Four M5 screws hold each lift motor on top of a thin boom, and pass right through it. Tightened to 4 kN each, they would flatten the boom, a tube of 100 x 0.8 mm. We need something that takes this force instead.

From the boom's axis: the motor's seat plate lies 53 mm above. The screw's washer, 10 mm outside and 5.3 mm inside, bears 49 mm below. The screws stand 24.7 mm from the motor's axis, both along and across the boom. Holes in the boom should stay under 9 mm, as each one weakens it. At full thrust a motor pulls up with 350 N. At the rear motors two of the four also pass through an inner tube and pin it.

Sixteen per aircraft makes 960 a year. Rain and vibration reach them.

A plain tube round each screw does it: the clamping force runs from washer to seat plate and never touches the boom's wall.

The screw needs about 6 mm of bore and the boom's hole must stay under 9 mm, so I take stock tube of 8 x 1 mm. Its section is 22 mm², and 4,000 / 22 = 182 MPa, under the 276 MPa yield of 6061-T6. Over 102 mm Euler's formula gives a buckling load of about 9 kN, but that is 409 MPa, past yield. For so stocky a tube Johnson's formula holds: 229 MPa, or about 5 kN, a quarter more than the load. Thrust adds only 88 N a screw.

The length is the full 102 mm between washer and plate. If it were short, the boom would still be squeezed, so both ends are sawn square and to length. At 960 a year sawing drawn tube is the least work; nothing needs turning. The smooth outside also serves as the pin for the inner tube.

The model, in build123d:

```python
"""Motor post. It is drawn along x, which points up in the aircraft; x = 0 is the height of the boom's axis."""

from collections import namedtuple
from build123d import *

POD_Z = (-56, 53)
BOLT_RECESS = 7
POST_D = 8  # tubes round the motor bolts keep them from crushing the boom


def drills(bores):
    return [Solid.make_cylinder(b.d / 2, b.depth + 3, Plane(Vector(b.mouth) + Vector(b.out) * 3, z_dir=-Vector(b.out))) for b in bores]


Tube = namedtuple("Tube", "d wall start end holes chamfer", defaults=((), 0))
MOTOR_POST = Tube(POST_D, 1, POD_Z[0] + BOLT_RECESS, POD_Z[1])
size = MOTOR_POST

with BuildPart() as piece:
    with BuildSketch(Plane.YZ.offset(size.start)):
        Circle(size.d / 2)
        Circle(size.d / 2 - size.wall, mode=Mode.SUBTRACT)
    extrude(amount=size.end - size.start)
    if size.chamfer:
        chamfer(piece.edges().filter_by(GeomType.CIRCLE).group_by(SortBy.RADIUS)[-1], size.chamfer)
    if size.holes:
        add(drills(size.holes), mode=Mode.SUBTRACT)

result = piece.part
```
